To open a waffle iron the user lifts its lid by a front grip, and may carry the whole 2 kg iron by pinching this grip and the fixed one below it. With the origin at the centre of the upper plate's rim plane, z up and the front toward -y, the shell has a radius of 99.5 mm and its top at z = 30 mm, domed up to z = 37 within a radius of 65 mm, the plate's rim reaches a radius of 102 mm and up to z = 8, an M4 boss lies at (0, -90) and two 4.3 mm sockets at (±22, -78) behind 5 mm holes in the shell, and the fixed grip's top closes to z = -11. The plate and anything screwed to it run near 185 °C, nothing may stand higher than z = 55, and 200,000 are made a year.

The grip touches hot metal on one side and a hand on the other, so it is moulded in phenolic.

The paddle is 93 mm wide and reaches a radius of 140 mm. Its underside at z = 18 leaves 29 mm above the fixed grip for fingers. A hollow 5 mm deep underneath gives the fingertips a rim to pull on and thins the top to 3 mm.

The screw is as hot as the plate, so its head must lie out of reach. It sits on a 3 mm ledge in a 9.6 mm well, and the handle rises over the shell in a crowned hump, up to z = 41 mm in the middle, which makes the well deep enough for a plug over the head. The hump is cored from the shell's side round a central rib and the bosses.

Two pegs in the sockets stop the handle turning on its single screw. The skirt hides the plate's rim and stays at least 0.6 mm clear of it.

CAD program (build123d, mm):

```python
"""Upper handle."""

from math import radians, tan
from build123d import *

LIP_Z = 53  # lower lip above the table
DRAFT = 1
SLOPE = tan(radians(DRAFT))
PLATE_R = 102
RIM_H = 8
SHELL_R = 99.5
SHELL_H = 30
SHELL_GAP, RIM_GAP = 0.3, 0.6  # to the mouldings
FRONT_SCREW = (0, -90)
PEGS, PEG_D, PEG_L = [(22, -78), (-22, -78)], 4, 3  # a handle's pegs enter two hollow posts, which back the shell
CLEAR_4 = 4.5
HANDLE_W = 93
HANDLE_BACK, BACK_R = 71, 96  # the ledge bulges back over the plate's posts
SKIRT_R, SKIRT_H, NOSE_R, NOSE_TOP_R = 105, 1, 140, 134
NOSE_LAND, CORNER_R, EDGE_R = 2, 5, 1
SOLE_BACK, SOLE_R, SOLE_LEAN = 82, 110, 30  # of the lower handle's foot, unused here
UPPER_TOP, UPPER_UNDER = 26, 18
UPPER_HOLLOW = (SKIRT_R + 1.3, UPPER_UNDER - 5, UPPER_TOP - 3)  # radius and height of its mouth, height of its floor
HUMP_R, HUMP_H = 110, 32
HANDLE_CROWN = 9
MARK_AT, MARK_D = (31.5, -112), 7.5
LEDGE = 3  # under the plate screws' heads
WELL_D = 9.6
WELL_BOSS = 15
WELL_TOP = HUMP_H + HANDLE_CROWN
BOTTOM = 1 - LIP_Z
PAD_H = 3
PAD_Z = PAD_H - LIP_Z


def section(*corners, on=Plane.XZ):
    """A polygon; a third number rounds that corner."""
    with BuildSketch(on) as sketch:
        Polygon(*[c[:2] for c in corners], align=None)
        for u, v, *radius in corners:
            if radius:
                fillet(sketch.vertices().sort_by_distance((u, v, 0))[0], radius[0])
    return sketch.sketch


def mirrored(*corners):
    """The corners of the +x half, then those of the other."""
    return [*corners, *[(-c[0], *c[1:]) for c in reversed(corners)]]


def taper(d, z0, z1, draft=DRAFT):
    """A boss or core pin, d across at z0, that grows toward z1."""
    with BuildPart() as pin:
        revolve(section((0, z0), (d / 2, z0), (d / 2 + abs(z1 - z0) * tan(radians(draft)), z1), (0, z1)), Axis.Z)
    return pin.part


def spread(part, places):
    return [Pos(*place) * part for place in places]


def body_room(way, rim_r=PLATE_R + RIM_GAP):
    """What shell and plate take out of a moulding; way is 1 in the lid and -1 in the base."""
    corners = [(0, SHELL_H), (SHELL_R + SHELL_GAP, SHELL_H, 4), (SHELL_R + SHELL_GAP + 0.4, RIM_H + RIM_GAP), (rim_r, RIM_H + RIM_GAP), (rim_r + 0.3, -8), (0, -8)]
    with BuildPart() as room:
        revolve(section(*[(r, way * h, *rest) for r, h, *rest in corners]), Axis.Z)
    return room.part


def handle_plan(inset=0):
    with BuildSketch() as plan:
        with Locations((0, -HANDLE_BACK - BACK_R)):
            Circle(BACK_R - inset)
        Rectangle(HANDLE_W - 2 * inset, 2 * NOSE_R + 20, mode=Mode.INTERSECT)
    return plan.face()


def paddle(top, under, root_r, end, hump=False):
    """A handle's blank: the profile above the parting, and a leg from its underside down to end."""
    parting = under + NOSE_LAND
    with BuildPart() as blank:
        revolve(section((HANDLE_BACK - 5, parting), (NOSE_R, parting), *top, (HANDLE_BACK - 5, top[-1][1])), Axis.Z)
        extrude(Pos(Z=parting) * handle_plan(), 25, taper=DRAFT, mode=Mode.INTERSECT)
        if hump:
            add(crown(HANDLE_W + 2, 0, HANDLE_CROWN), mode=Mode.INTERSECT)
            fillet(blank.edges().filter_by_position(Axis.Z, HUMP_H, 50).sort_by(Axis.Y)[0], 4)
            fillet(blank.edges().filter_by_position(Axis.Z, HUMP_H, 50).sort_by(Axis.Y)[-1], 1.5)
        fillet([blank.edges().sort_by_distance((s * HANDLE_W / 2, -NOSE_TOP_R + 4, parting + 3))[0] for s in (1, -1)], CORNER_R)
        extrude(blank.faces().sort_by(Axis.Z)[0], parting - end, taper=DRAFT)
        revolve(section((root_r, under, 3), (150, under), (150, end), (SKIRT_R - 0.5, end)), Axis.Z, mode=Mode.SUBTRACT)
        for z in (under, top[0][1]):
            fillet(blank.edges().filter_by_position(Axis.Z, z - 0.01, z + 0.01).sort_by(Axis.Y)[0], EDGE_R)
    return blank.part


def finger_hollow(mouth_r, mouth_z, floor):
    """The hollow under a paddle, inside its rim."""
    depth = floor - mouth_z
    with BuildPart() as hollow:
        revolve(section((mouth_r, mouth_z), (mouth_r + 0.4 * depth, floor, 4), (NOSE_TOP_R - 0.5, floor, 4), (NOSE_TOP_R + 0.5 * depth, mouth_z)), Axis.Z)
        with BuildSketch(Plane.XY.offset(mouth_z - 1)):
            Rectangle(HANDLE_W - 6, NOSE_R + 10, align=(Align.CENTER, Align.MAX))
        extrude(amount=20, taper=3, mode=Mode.INTERSECT)
        fillet([e for e in hollow.edges() if abs(e.center().X) > 40 and e.center().Z > floor - 0.01], 2.5)
    return hollow.part


def sole(inset=0):
    return Pos(0, -SOLE_BACK - SOLE_R) * taper(2 * (SOLE_R - inset), BOTTOM, 0, SOLE_LEAN)


def handle_pockets(way):  # this handle's hump (way 1) or the lower handle's foot (way -1) is cored from the shell's side, round a rib and the bosses of screw and pegs
    mouth, floor = (RIM_H, WELL_TOP) if way > 0 else (2 - SHELL_H, PAD_Z + LEDGE)
    with BuildPart() as pockets:
        extrude(Pos(Z=mouth) * handle_plan(LEDGE), abs(floor - mouth), (0, 0, way), taper=DRAFT)
        add(taper(2 * (PLATE_R - 0.5 if way > 0 else SHELL_R - 1), floor, mouth), mode=Mode.INTERSECT)
        add(crown(HANDLE_W + 2, 0, HANDLE_CROWN, LEDGE) if way > 0 else sole(LEDGE + 0.5), mode=Mode.INTERSECT)
        extrude(section(*mirrored((2, mouth), (2.5, floor))), 160, both=True, mode=Mode.SUBTRACT)
        add([Pos(*FRONT_SCREW) * taper(WELL_BOSS, mouth, floor), *spread(taper(2 * PEG_D, mouth, floor), PEGS)], mode=Mode.SUBTRACT)
    return pockets.part


def pegs(way):
    return spread(taper(PEG_D - 0.1, way * (SHELL_H - PEG_L), way * (SHELL_H + 1)), PEGS)


def crown(width, z0, rise, inset=0):
    """A drafted section with an arched top, drawn out along y."""
    x0, x1, side = width / 2 - inset, width / 2 - inset - (HUMP_H - inset - z0) * SLOPE, HUMP_H - inset
    with BuildPart() as bar:
        with BuildSketch(Plane.XZ):
            with BuildLine():
                Polyline((x1, side), (x0, z0), (-x0, z0), (-x1, side))
                ThreePointArc((-x1, side), (0, side + rise), (x1, side))
            make_face()
        extrude(amount=160, both=True)
    return bar.part


def screw_well():
    return taper(WELL_D, SHELL_H + LEDGE, WELL_TOP + 4, 0.5)


top = [(NOSE_TOP_R + 1.5, UPPER_TOP), (HUMP_R + 2.5, UPPER_TOP, 3), (HUMP_R - 6, WELL_TOP + 2)]
with BuildPart() as handle:
    add(paddle(top, UPPER_UNDER, SKIRT_R + 1.5, SKIRT_H, hump=True))
    add([body_room(1), handle_pockets(1)], mode=Mode.SUBTRACT)
    add(finger_hollow(*UPPER_HOLLOW), mode=Mode.SUBTRACT)
    add(pegs(1))
    with Locations(*[(x, y, UPPER_HOLLOW[2]) for x, y in mirrored(MARK_AT)]):
        Cylinder(MARK_D / 2, 1, mode=Mode.SUBTRACT)
    with Locations(FRONT_SCREW):
        add(screw_well(), mode=Mode.SUBTRACT)
        Hole(CLEAR_4 / 2)

result = handle.part
```
